A spring pulls this post down so that a bar on its top presses a syringe barrel into a groove 24 mm to one side; lifted by its knob with up to 19 N, it must also swing round. Heights are from the holder's sole: the post runs in a 7 mm bore from 5 to 30 mm, sealed by an O-ring, and the bar, 2.28 mm thick with a 6 mm hole, has its underside at 44.5 mm on a common barrel, sinking 14.5 mm for thin ones and rising 19 mm to a firm stop. The spring, 11.5 mm outside and 9.7 mm inside, bears up against the holder at 5 mm and is 40 mm long in the common position; the knob has a 10 mm M4 stud, the holder's pocket below the bore is 13 mm wide and the openings under it 15 mm, and there is free depth to 60 mm under the sole. Spills reach it, and 1,000 a year are wanted.

All the features are round and on one axis, so the post is turned from 303 stainless bar, which stands water and alcohol.

From the top down:

- A 6.04 mm spigot presses into the bar's 6 mm hole, so the post can't drop out when the knob is off. It is 2.1 mm long, shorter than the bar is thick, so the knob clamps the bar and not the spigot.
- An M4 hole takes the knob.
- The 6.95 mm shank slides in the bore with 0.05 mm of play. A square top edge could cut the O-ring as the post is pushed up through it: the ring, 7 × 1.5 mm in a 9.5 mm groove, leaves only 6.5 mm open. So a smooth lead-in, 0.25 mm deep and 0.7 mm long, narrows that edge to 6.45 mm, which still leaves the bar a 0.2 mm ledge to sit on.
- A 9 mm shoulder, 58.5 mm below the bar, meets the holder after 19 mm of lift. That is the stop.
- The 9 mm part below it guides the spring from inside, and a 12.5 mm head carries it while still passing the 15 mm openings.

The bar's offset bends the post with 19 × 24 = 456 N mm, about 26 MPa at the bored spigot.

The part in OpenSCAD (millimetres):

```openscad
// Clamp post, upright. z = 0 is the bar's underside, 44.5 mm above the holder's sole on a common barrel.

$fn = 96;

DECK = 85;
GASKET_T = 0.5;
SOLE = DECK + GASKET_T;
HOLDER_H = 37;
PLAY = 0.05;
V_HALF = 13;
BARREL_D = 17;
SYRINGE_Z = SOLE + HOLDER_H - V_HALF + BARREL_D / 2 * sqrt(2);
POST_D = 7;
POST_SEAT = 5;
CLAMP_LIFT = 19;
BAR_Z = SYRINGE_Z + BARREL_D / 2;
POST_L = BAR_Z - SOLE - POST_SEAT + CLAMP_LIFT;
POST_LEAD_IN = 0.25;  // turned smooth, to pass the O-ring without cutting it
POST_LEAD_IN_L = 0.7;
POST_STEP_D = 9;
POST_HEAD_D = 12.5;
POST_HEAD_L = 2;
SPIGOT_D = 6.04;
SPIGOT_L = 2.1;
CLAMP_SPRING_L = 40;
POST_SPRING_SEAT = POST_L + CLAMP_SPRING_L - CLAMP_LIFT;
KNOB_STUD_L = 10;
KNOB_STUD_R = 2;
eps = 0.01;

// A round body about z, from radii and heights.
module turned(profile) {
    rotate_extrude() polygon(profile);
}

r = (POST_D - PLAY) / 2;
seat = -POST_SPRING_SEAT;

difference() {
    turned([
        [0, SPIGOT_L], [SPIGOT_D / 2, SPIGOT_L], [SPIGOT_D / 2, 0],
        [r - POST_LEAD_IN, 0], [r, -POST_LEAD_IN_L],
        [r, -POST_L], [POST_STEP_D / 2, -POST_L],
        [POST_STEP_D / 2, seat], [POST_HEAD_D / 2, seat],
        [POST_HEAD_D / 2, seat - POST_HEAD_L], [0, seat - POST_HEAD_L]
    ]);
    translate([0, 0, -KNOB_STUD_L])
        cylinder(r = KNOB_STUD_R, h = KNOB_STUD_L + SPIGOT_L + eps);
}
```
